A 500 kg robot arm is lifted by a fork truck through two pockets, one on each side. Each pocket is a rectangular tube fixed to an upright plate, and the plate is bolted to the robot. Two of these parts stiffen each pocket from below, 96 mm to each side of its middle.

- Datum: the line where the planes of the tube's floor and the plate's outer face cross. The tube's long edges are rounded to 8 mm, and its lower seam with the plate lies in the hollow above this line.
- The tube reaches 120 mm out from the plate and is 218 mm long. The plate ends 35 mm below the tube's floor.
- Three M10 bolts sit 18 mm below the floor, one in the middle and one 70 mm to each side; their heads are 16 mm across and need a key.
- The fork lifts at 60 mm from the plate. Allow twice the static load for jolts.
- 1,200 a year, painted.

Lifting tries to turn the tube up and away from the plate. A triangular web under its floor makes the joint deeper, from the tube's height to 32 mm more.

If the four webs share 500 kg evenly, each takes 1.23 kN, or 2.45 kN with jolts. At 60 mm that is 147 N·m. An 8 mm plate 32 mm deep has a section modulus of 1,365 mm³; alone, without the tube's help, it would see 108 MPa, less than half the yield of S235.

The depth falls from 32 mm at the plate to 5 mm at the tip, as the moment does. The web is 100 mm long and ends short of the tube's outer edge, and its lower end leaves 3 mm of plate for the weld. Laser cutting gives the whole shape in one step. The corner at the datum stays square, so the seam above it must not stand out below the tube's floor where a web goes.

The part in OpenSCAD (millimetres):

```openscad
// Pocket rib, drawn lying flat with the datum at the origin: x points out from the plate, y up, and z along the tube.

$fn = 96;

POCKET_FLOOR = 18;
POCKET_SKIRT = 17;
POCKET_RIB_T = 8;
POCKET_RIB = [
    [0, 0],
    [100, 0],
    [100, -5],
    [8, 3 - POCKET_FLOOR - POCKET_SKIRT],
    [0, 3 - POCKET_FLOOR - POCKET_SKIRT]
];

// A flat piece cut from sheet.
module plate(points, thick) {
    linear_extrude(height = thick)
        polygon(points);
}

plate(POCKET_RIB, POCKET_RIB_T);
```
